One plate must line up a motor with the shaft-seal housing in front of it, and hang both in a frame. Datum: the motor's axis and its front face.

- Motor: 101.6 mm in diameter, with a centring spigot of 55.96 mm, 3 mm long.
- Seal housing: the same spigot diameter, 2 mm long, facing the motor. Between the two spigots leave at least 10 mm for a ring and a spring.
- Four M6 x 35 screws on an 82 mm circle, at top, bottom and sides, enter from the motor's side. They pass the 22.3 mm thick housing and need at least 6 mm of thread beyond it.
- Four M5 screws on a 92 mm square hold tie rods that clamp the motor.
- Frame plates stand 114.3 mm apart. Each has two M6 screws, 10 and 32 mm below the axis and 7.94 mm in front of the motor's front face, which reach in 10.5 mm.

Weight is about 150 N; braking adds 4 N m. The air is damp. 300 a year.

Alignment matters most, because the motor carries the shaft on which the seal runs. A single 56 mm bore right through the plate centres both spigots, so no error can arise between two separate seats.

The spigots take 5 mm and the ring and spring need 10. Plate of 15.88 mm leaves 10.88 mm between them. I mill it from 6061, 114.3 mm square to fill the frame, and anodise it.

The M6 heads would foul the motor's face, so they sit in 11 mm pockets, 10 mm deep. That leaves 5.88 mm of plate under each head. Of a 35 mm screw, 35 - 5.9 - 22.3 = 6.8 mm is left for the thread beyond.

The frame screws enter threads 15 mm deep in the plate's edges. Braking loads the two sides with 4 / 0.114 = 35 N each, little for two M6 screws.

Bore, pockets and through holes are cut in one set-up; the edge threads are tapped in a jig.

The part in build123d (millimetres):

```python
"""Front mount. One bore centres both the seal housing and the motor."""

import math
from build123d import *

CLEAR = {3: 3.4, 4: 4.5, 5: 5.5, 6: 6.6, 8: 9, 20: 20.5}
CHEEK_SCREW_VS = (-10, -32)
CHEEK_HOLE_DEPTH = 15
HOUSING_PCD = 82
HOUSING_ANGLES = (0, 90, 180, 270)
REGISTER_D = 56
MOUNT = 114.3
MOUNT_R = 5
FRONT_MOUNT_T = 15.88
HEAD_SEAT = {5: 9.5, 6: 11}
HOUSING_SCREW_SUNK = 10
TIES = [(x, v) for v in (-46, 46) for x in (-46, 46)]


def aimed(point, way, x=None):
    """A place at point whose z axis points along way."""
    return Location(Plane(point, x_dir=x, z_dir=way))


def circle_of(pcd, angles):
    return [(pcd / 2 * math.cos(math.radians(a)), pcd / 2 * math.sin(math.radians(a))) for a in angles]


CUT = Mode.SUBTRACT


def post(d, z0, z1, at=((0, 0),), mode=Mode.ADD):
    with Locations(*[(x, y, (z0 + z1) / 2) for x, y in at]):
        Cylinder(d / 2, abs(z1 - z0), mode=mode)


def bore(d, z0, z1, at=((0, 0),)):
    post(d, z0, z1, at, CUT)


def block(size, z0, z1, at=((0, 0),), r=0, mode=Mode.ADD):
    with BuildSketch(Plane.XY.offset(z0), mode=Mode.PRIVATE) as outline:
        with Locations(*at):
            RectangleRounded(*size, r) if r else Rectangle(*size)
    extrude(outline.sketch, z1 - z0, mode=mode)


def drill(d, depth, way, *points):
    """Holes that enter at points on a face that looks along way."""
    with Locations(*[aimed(point, way) for point in points]):
        Cylinder(d / 2, depth, align=(Align.CENTER, Align.CENTER, Align.MAX), mode=CUT)


def mount_holes(thickness, tap_depth):
    """Through holes for the tie rods' screws, and threads in two edges for the frame's; z = 0 lies on the motor's front face."""
    bore(CLEAR[5], 0, thickness, TIES)
    for s in (-1, 1):
        drill(6, tap_depth, (s, 0, 0), *[(s * MOUNT / 2, v, thickness / 2) for v in CHEEK_SCREW_VS])


with BuildPart() as mount:
    block((MOUNT, MOUNT), 0, FRONT_MOUNT_T, r=MOUNT_R)
    mount_holes(FRONT_MOUNT_T, CHEEK_HOLE_DEPTH)
    bore(REGISTER_D, 0, FRONT_MOUNT_T)
    bore(CLEAR[6], 0, FRONT_MOUNT_T, circle_of(HOUSING_PCD, HOUSING_ANGLES))
    bore(HEAD_SEAT[6], 0, HOUSING_SCREW_SUNK, circle_of(HOUSING_PCD, HOUSING_ANGLES))

result = mount.part
```
